On one flank of a pool robot this fixed frame carries a swinging latch, from which half the machine hangs when it is lifted: 30 N normally, 60 N if the other side lets go. With x from the robot's middle, y from its centreline and z from the pool floor, the 3 mm shell wall leans from y = 135 at z = 67 to 131.5 at z = 140, and at z = 89.5 has slots 6.8 × 1.66 mm at x = ±38 and 3.3 mm holes at x = -52, 0 and 52, reached from inside; a tray rim lies below z = 67. In plan the wall is straight from x = -56 to 71 at z = 67, and from -47 to 63 at z = 140; beyond that it rounds off, with a radius of 116 mm (104 at z = 140) toward the nose, which is at -x, and 101 mm (88) toward the tail. The latch is 140 mm wide at its top, spreads to 164 mm at z = 37, has its face at y = 142.5 and turns on a 3 mm pin, 153 mm long from x = -75 and knurled over its last 6 mm, at y = 137.6, z = 80.2; it must stop after 90°. It lives in sun and chlorine, and 50,000 are needed a year.

This is a visible outdoor part with a curved back, so it is moulded in ASA with a 2.3 mm wall. It frames the latch as an arch 170 mm wide, whose legs taper to feet at z = 36.

Two tabs of 6 × 1.5 mm enter the shell's slots with less than 0.1 mm of play above and below, less than the screws have in their holes. The tabs therefore set the hinge's height, but they can't carry the load alone: they stand 5.8 mm free between shell and panel, and 30 N on each would bend them with 59 MPa, more than the 45 or so that ASA bears. They give by about 0.14 mm, at some 11 N each and 22 MPa, before the screws meet the edges of their holes and take the rest. Even all 60 N, 20 N a screw, bends the screws' bosses with only 6 MPa. Three 6 mm bosses take screws from inside, so none shows.

The pin is pressed through an eye at the tail end, and its tip lies in a slot at the nose end that is open at the back, so the mould needs no second bore. The opening's top edge is at z = 85.1, where the face of the raised latch comes to rest. The back meets the line of the tray's rim at the seam and from 2 mm below it stands 0.5 mm clear, and the feet flare to lead the rim in.

The part in build123d (millimetres):

```python
"""Far surround."""

import functools
import math
from build123d import *

DRAFT = 1.0
RIB_DRAFT = 0.7
TAPPING = {2.2: (1.7, 2.5, 4.6, 4.2, 1.8), 2.9: (2.3, 3.3, 6.0, 5.5, 2.4), 3.5: (2.8, 3.9, 7.0, 6.6, 2.9)}
CLEAR, BOSS = TAPPING[2.9][1:3]
SEAM_Z = 67
SEAM_PLAN = (174, 135, 116, 101)
TOP_Z = 140
TOP_PLAN = (153, 131.5, 104, 88)
NOSE_BULGE = 2
PANEL_HALF, PANEL_TOP, PANEL_R, PANEL_Y, PANEL_EDGE_Y, PANEL_WALL = 85, 99, 20, 142.5, 137.5, 2.3
CLIP_HALF, CLIP_KNEE_Z, CLIP_FLARE, CLIP_FLARE_Z, CLIP_FOOT_Z, CLIP_GAP = 70, 54, 82, 37, 24, 0.8
CLIP_AXIS_Y = 137.6
CLIP_AXIS_Z = 80.2
CLIP_PIN = 3
CLIP_PIN_X = -75
CLIP_PIN_L = 153
CLIP_EAR_R = 2.9
PANEL_SCREW_X = (-52, 0, 52)
PANEL_SCREW_Z = 89.5
PANEL_TAB_X, PANEL_TAB = (-38, 38), (6, 1.5)


def lean(height, angle=DRAFT):
    """How far a drafted face moves over that height."""
    return abs(height) * math.tan(math.radians(angle))


def peg(x, y, z0, z1, d, angle=RIB_DRAFT):
    """A round post or hole, d across at z0, that narrows toward z1 by its draft (and widens if that is negative)."""
    base = Plane((x, y, z0), x_dir=(1, 0, 0), z_dir=(0, 0, z1 - z0))
    if not angle:
        return Solid.make_cylinder(d / 2, abs(z1 - z0), base)
    return Solid.make_cone(d / 2, d / 2 - lean(z1 - z0, angle), abs(z1 - z0), base)


def pilot_hole(x, y, mouth, end, size=2.9):
    """For a thread-forming screw; it has its nominal size half way down."""
    return peg(x, y, mouth, end, TAPPING[size][0] + lean(end - mouth, RIB_DRAFT))


def rod(start, end, d):
    way = Vector(end) - Vector(start)
    return Solid.make_cylinder(d / 2, way.length, Plane(start, z_dir=way))


def brick(x0, x1, y0, y1, z0, z1):
    return Solid.make_box(abs(x1 - x0), abs(y1 - y0), abs(z1 - z0), Plane((min(x0, x1), min(y0, y1), min(z0, z1))))


def pad_outline(x0, x1, y0, y1, z, r=0, inset=0):
    length, width = abs(x1 - x0) - 2 * inset, abs(y1 - y0) - 2 * inset
    with BuildSketch(Plane(((x0 + x1) / 2, (y0 + y1) / 2, z))) as outline:
        RectangleRounded(length, width, max(r - inset, 0.2)) if r else Rectangle(length, width)
    return outline.sketch


def drafted(outline, z0, z1, inset=0, angle=DRAFT):
    """outline(z, inset) at z0, drawn in by its draft toward z1."""
    return Solid.make_loft([outline(z0, inset).face().outer_wire(), outline(z1, inset + lean(z1 - z0, angle)).face().outer_wire()], ruled=True)


def pad(x0, x1, y0, y1, z0, z1, r=0, angle=RIB_DRAFT):
    """A rib, pad or pocket with these sides at z0, drafted toward z1."""
    return drafted(lambda z, inset: pad_outline(x0, x1, y0, y1, z, r, inset), z0, z1, 0, angle)


def arch_joint(half, r, straight, top):
    """A three-centre arch: where its corner arc meets its crown, and the crown's radius."""
    a, rise = half - r, top - straight - r
    drop = (a * a - rise * rise) / (2 * rise)
    crown = r + math.hypot(a, drop)
    return (a * crown / (crown - r), straight - drop + drop * crown / (crown - r)), crown


def plan(z, inset=0, size=SEAM_PLAN):
    """The body's outline: flat sides, wide corners, and a gently bowed nose and tail."""
    length, width, nose_r, tail_r = (v - inset for v in size)
    with BuildSketch(Plane.XY.offset(z)) as outline:
        with BuildLine():
            for k, r, other in ((1, tail_r, nose_r), (-1, nose_r, tail_r)):
                flat = length - r - NOSE_BULGE
                (y, x), crown_r = arch_joint(width, r, flat, length)
                Line((-k * (length - other - NOSE_BULGE), k * width), (k * flat, k * width))
                RadiusArc((k * flat, k * width), (k * x, k * y), r)
                RadiusArc((k * x, k * y), (k * x, -k * y), crown_r)
                RadiusArc((k * x, -k * y), (k * flat, -k * width), r)
        make_face()
    return outline.sketch


def shell_plan(z, inset=0):
    return plan(z, inset, [a + (b - a) * (z - SEAM_Z) / (TOP_Z - SEAM_Z) for a, b in zip(SEAM_PLAN, TOP_PLAN)])


@functools.cache
def panel_body(wall=0.0):
    """The form that surround and clip share, on the +y side: a low pillow with bevelled ends and top."""
    steps = [(126 - wall, -0.3), (PANEL_EDGE_Y - wall * 0.6, 0), (PANEL_Y - wall, 9.5 - wall * 0.75)]
    outlines = []
    for y, inset in steps:
        inset += wall
        with BuildSketch(Plane.XZ.offset(-y)) as outline:
            with Locations((0, (PANEL_TOP - 40) / 2)):
                RectangleRounded(2 * (PANEL_HALF - inset), PANEL_TOP + 40 - 2 * inset, PANEL_R - inset)
        outlines.append(outline.sketch)
    with BuildPart() as body:
        loft(outlines, ruled=True)
        fillet(body.faces().sort_by(Axis.Y)[-1].edges(), 10 - wall)
    return body.part.solid()


def clip_outline(top, gap=0.0):
    side = [(CLIP_FLARE - 2 + 9 * gap, CLIP_FOOT_Z - 90 * gap), (CLIP_FLARE + 9 * gap, CLIP_FLARE_Z - 9 * gap), (CLIP_HALF + gap, CLIP_KNEE_Z + gap / 2), (CLIP_HALF + gap, top)]
    with BuildSketch(Plane.XZ.offset(-125)) as outline:
        Polygon(*side, *((-x, z) for x, z in side[::-1]), align=None)
        fillet(outline.vertices().filter_by_position(Axis.Y, CLIP_FOOT_Z - 1, CLIP_KNEE_Z + 1), 5)
    return outline.sketch


def along_hinge(x0, x1, d):
    return rod((x0, CLIP_AXIS_Y, CLIP_AXIS_Z), (x1, CLIP_AXIS_Y, CLIP_AXIS_Z), d)


def hinge_bores(end):
    """The seat of the pin's knurl in the surround, and the wider way to it.."""
    way = peg(-CLIP_AXIS_Z, CLIP_AXIS_Y, CLIP_PIN_X + CLIP_PIN_L - 1, end, CLIP_PIN + 0.25, -RIB_DRAFT).rotate(Axis.Y, 90)
    return [along_hinge(CLIP_HALF, end, CLIP_PIN - 0.02), way]


def hinge_eye(x0, x1):
    """A round-ended lug for the clip's hinge pin, which stands on the back of the panel.."""
    web = pad(x0, x1, CLIP_AXIS_Z - CLIP_EAR_R, CLIP_AXIS_Z + CLIP_EAR_R, -CLIP_AXIS_Y, -PANEL_Y, angle=-RIB_DRAFT).rotate(Axis.X, 90)
    return (web + along_hinge(x0, x1, 2 * CLIP_EAR_R)) & panel_body(PANEL_WALL / 2)


def surround_back(inset=0.0):
    """What the surround lies on: the shell, and below the seam the tray's rim with room to spare."""
    steps = [(CLIP_FLARE_Z - 10, -3), (CLIP_FLARE_Z + 1, -3), (CLIP_FLARE_Z + 10, -0.5), (SEAM_Z - 2, -0.5), (SEAM_Z, 0)]
    return Solid.make_loft([outline.face().outer_wire() for outline in (*(plan(z, flare + inset) for z, flare in steps), shell_plan(TOP_Z, inset))], ruled=True)


@functools.cache
def make_far_surround():
    stop_z = CLIP_AXIS_Z + PANEL_Y - CLIP_AXIS_Y  # the open clip lies flat against the top of its opening
    edge, seat = CLIP_HALF + CLIP_GAP + 0.1, CLIP_PIN / 2 + 0.05
    with BuildPart() as surround:
        add(panel_body())
        add(panel_body(PANEL_WALL), mode=Mode.SUBTRACT)
        # Screw bosses; the hinge pin is pressed through an eye at the tail's end and lies in a fork at the nose's
        add([hinge_eye(edge, PANEL_HALF), hinge_eye(CLIP_PIN_X - 1.8, -edge),
             *(peg(x, PANEL_SCREW_Z, -132, -PANEL_Y, BOSS, -RIB_DRAFT).rotate(Axis.X, 90) & panel_body(PANEL_WALL / 2) for x in PANEL_SCREW_X)])
        fork = pad(CLIP_PIN_X, 0, CLIP_AXIS_Z - seat, CLIP_AXIS_Z + seat, -CLIP_AXIS_Y - seat, -130, angle=-DRAFT)
        add([*hinge_bores(PANEL_HALF + 1), *(cut.rotate(Axis.X, 90) for cut in (fork, *(pilot_hole(x, PANEL_SCREW_Z, -132, 2.2 - PANEL_Y) for x in PANEL_SCREW_X)))], mode=Mode.SUBTRACT)
        extrude(clip_outline(stop_z, CLIP_GAP), amount=-20, mode=Mode.SUBTRACT)
        add(brick(-100, 100, 120, 150, -50, CLIP_FLARE_Z - 1), mode=Mode.SUBTRACT)
        add(surround_back(), mode=Mode.SUBTRACT)
        # Two tabs enter the shell and set the hinge's height
        long, high = PANEL_TAB[0] / 2, PANEL_TAB[1] / 2
        add([pad(x - long, x + long, PANEL_SCREW_Z - high, PANEL_SCREW_Z + high, -132, -PANEL_Y, angle=-RIB_DRAFT).rotate(Axis.X, 90) & panel_body(PANEL_WALL / 2) for x in PANEL_TAB_X])
    return surround.part


result = make_far_surround()
```
